- Purpose: pass a small motor's turn to the steering link of a model-size car, swinging 43° each way.
- Datum: the pivot's axis, with the motor straight above it.
- Pivot: a fixed 2 mm steel pin.
- Motor pinion: 8 teeth, module 0.5, 20°, shifted out by 0.4 module, with its axis 10 mm above the pivot.
- Output: a 2 mm steel dowel, parallel to the pivot and 4 mm above it at mid-swing. It must stay fast in the sector.
- Thrust faces before and behind are 3.4 mm apart.
- The floor is 2.3 mm below the pivot's axis.
- Load: 5.8 mN m at motor stall, held at lock.
- Greased, in dry rooms. Ten a year.

The centre distance fixes the gear: 2 × 10 / 0.5 - 8 = 32 teeth, a ratio of 4:1. A full wheel would be 16.6 mm across and run into the floor 2.3 mm below the pivot, so only a sector fits.

Its heel is round, with a radius of 2.1 mm. The straight flanks run off it at 45° to the centre line. At full swing the lower flank lies almost level and still clears the floor by 0.2 mm. The arc keeps 11 teeth, enough for the pinion at both ends of the swing.

Brass C360 plate, 3.04 mm thick, leaves about 0.4 mm between the thrust faces and runs well on steel. The blank is cut flat, both holes are reamed in a jig, and the teeth are hobbed on the bore. The pivot bore is 2.03 mm, to turn; the dowel's is 1.98 mm, to grip. Tooth load is only 5.8 / 8 = 0.7 N.

The model, in FreeCAD:

```python
"""Sector. Origin on its axis, in its rear face."""

import math
import FreeCAD as App
import Part
from FreeCAD import Vector

PINION_BORE = 1.98
MODULE, PRESSURE, SHIFT, BACKLASH = 0.5, 20, 0.4, 0.06  # the backlash comes off the wheels
PINION_TEETH = 8
SECTOR_TEETH = 32
PINION_TIP_D = 5.3
SECTOR_T, SECTOR_HALF, SECTOR_HUB, SECTOR_BORE = 3.04, 45, 4.2, 2.03  # its flanks stand at a right angle, and leave 11 teeth
PEG_R = 4


def tip_diameter(teeth):
    return PINION_TIP_D if teeth == PINION_TEETH else MODULE * (teeth + 2 - 2 * SHIFT)


def gear_outline(teeth):
    """Involute teeth, one of them on +x. Pinions are shifted out and wheels in, by the same amount."""
    pinion = teeth == PINION_TEETH
    shift, angle = SHIFT if pinion else -SHIFT, math.radians(PRESSURE)
    pitch = MODULE * teeth / 2
    base, root = pitch * math.cos(angle), pitch - MODULE * (1.25 - shift)
    tip = tip_diameter(teeth) / 2
    foot = root + MODULE / 4 * pinion
    involute = lambda a: math.tan(a) - a
    thick = MODULE * (math.pi / 2 + 2 * shift * math.tan(angle)) - (0 if pinion else BACKLASH)
    half = lambda r: thick / (2 * pitch) + involute(angle) - involute(math.acos(min(1, base / r)))
    polar = lambda r, a: Vector(r * math.cos(a), r * math.sin(a), 0)
    start, step = max(base, root), 2 * math.pi / teeth
    radii = [start, (2 * start + tip) / 3, tip]
    edges = []
    for k in range(teeth):
        right = [polar(r, k * step - half(r)) for r in radii]
        left = [polar(r, k * step + half(r)) for r in reversed(radii)]
        if foot < start:
            edges.append(Part.LineSegment(polar(foot, k * step - half(start)), right[0]).toShape())
        edges.append(Part.Arc(*right).toShape())
        edges.append(Part.Arc(right[-1], polar(tip, k * step), left[0]).toShape())
        edges.append(Part.Arc(*left).toShape())
        if foot < start:
            edges.append(Part.LineSegment(left[-1], polar(foot, k * step + half(start))).toShape())
        edges.append(Part.Arc(polar(foot, k * step + half(start)), polar(root, (k + 0.5) * step), polar(foot, (k + 1) * step - half(start))).toShape())
    return Part.Face(Part.Wire(edges))


SECTOR_HEEL = SECTOR_HUB / 2 / math.sin(math.radians(SECTOR_HALF))  # where its flanks, which touch the hub, would meet


def sector_blank():
    """A round heel and two straight flanks, which run out past the teeth to +y."""
    angle, r = math.radians(SECTOR_HALF), SECTOR_HUB / 2
    reach = 2 * tip_diameter(SECTOR_TEETH)
    x, y = r * math.cos(angle), -r * math.sin(angle)
    far_x, far_y = reach * math.tan(angle), reach - SECTOR_HEEL
    heel = Part.Arc(Vector(-x, y, 0), Vector(0, -r, 0), Vector(x, y, 0)).toShape()
    flanks = Part.makePolygon([Vector(x, y, 0), Vector(far_x, far_y, 0), Vector(-far_x, far_y, 0), Vector(-x, y, 0)])
    return Part.Face(Part.Wire([heel] + flanks.Edges))


sector = gear_outline(SECTOR_TEETH).extrude(Vector(0, 0, SECTOR_T))
sector = sector.common(sector_blank().extrude(Vector(0, 0, SECTOR_T)))
sector = sector.cut(Part.makeCylinder(SECTOR_BORE / 2, SECTOR_T))
sector = sector.cut(Part.makeCylinder(PINION_BORE / 2, SECTOR_T, Vector(0, PEG_R, 0)))

result = sector
Part.show(result)
```
